The robot's scanning lidar looks out through a slot in the base shell, with its body standing up through a hole in the deck. A technician must be able to take it out from below, without opening the shell. This part carries it; we need 2,000 a year.

All positions are from the lidar's axis, y rearward. The deck's hole is 79 mm across, with four M4 threads round it at (±46, ±28) in the deck's underside. The lidar is 76 mm across, weighs 200 g, and stands with its foot level with that underside. It has four M3 threads in its foot at (±22, ±22), and a socket of 14 x 8 mm that sticks out 6 mm downward at (0, −28). Part and lidar leave together through a window in the chassis, which spans x ±73 and y −60 to 46.

With the lidar's foot level with the deck's underside, a flat plate under both is enough. It is laser-cut from 3 mm aluminium 5052-H32 and needs no bend; 200 g hardly loads it.

It measures 110 x 84 mm with 6 mm corners. That reaches past the deck's screws, covers the 79 mm hole, and still drops through the 146 x 106 mm window with the lidar on it.

The inner four holes are 3.4 mm for the lidar's screws, the outer four 4.5 mm for the deck's. All eight screws go in from below, so four of them free the whole unit and the lidar is parted from its plate on the bench. A window of 18 x 12 mm leaves 2 mm round the socket, so the plug can be pulled before the plate comes down.

CAD program (CadQuery, mm):

```python
"""Lidar plate. It is screwed under the deck, and brings the lidar down with it.

The lidar's axis stands at y = -78 here, not at the origin; the plate's underside is z = 0."""

import cadquery as cq

SIDES = (-1, 1)
CLEAR = {3: 3.4, 4: 4.5, 5: 5.5, 6: 6.6}  # clearance holes, ISO 273 medium


def corners(x, y, about=(0, 0)):
    return [(about[0] + sx * x, about[1] + sy * y) for sx in SIDES for sy in SIDES]


LIDAR_Y = -78
LIDAR_SCREWS, LIDAR_SOCKET_Y = corners(22, 22, (0, LIDAR_Y)), LIDAR_Y - 28
LIDAR_PLATE_W, LIDAR_PLATE_L, LIDAR_PLATE_T, LIDAR_PLATE_SCREWS = 110, 84, 3, corners(46, 28, (0, LIDAR_Y))


plate = (
    cq.Workplane("XY")
    .center(0, LIDAR_Y)
    .rect(LIDAR_PLATE_W, LIDAR_PLATE_L)
    .extrude(LIDAR_PLATE_T)
    .edges("|Z")
    .fillet(6)
)
socket = (
    cq.Workplane("XY")
    .center(0, LIDAR_SOCKET_Y)
    .rect(18, 12)
    .extrude(LIDAR_PLATE_T)
    .edges("|Z")
    .fillet(2)
)
screws = (
    cq.Workplane("XY")
    .pushPoints(LIDAR_SCREWS)
    .circle(CLEAR[3] / 2)
    .extrude(LIDAR_PLATE_T)
)
plate_screws = (
    cq.Workplane("XY")
    .pushPoints(LIDAR_PLATE_SCREWS)
    .circle(CLEAR[4] / 2)
    .extrude(LIDAR_PLATE_T)
)

result = plate.cut(socket).cut(screws).cut(plate_screws)
```
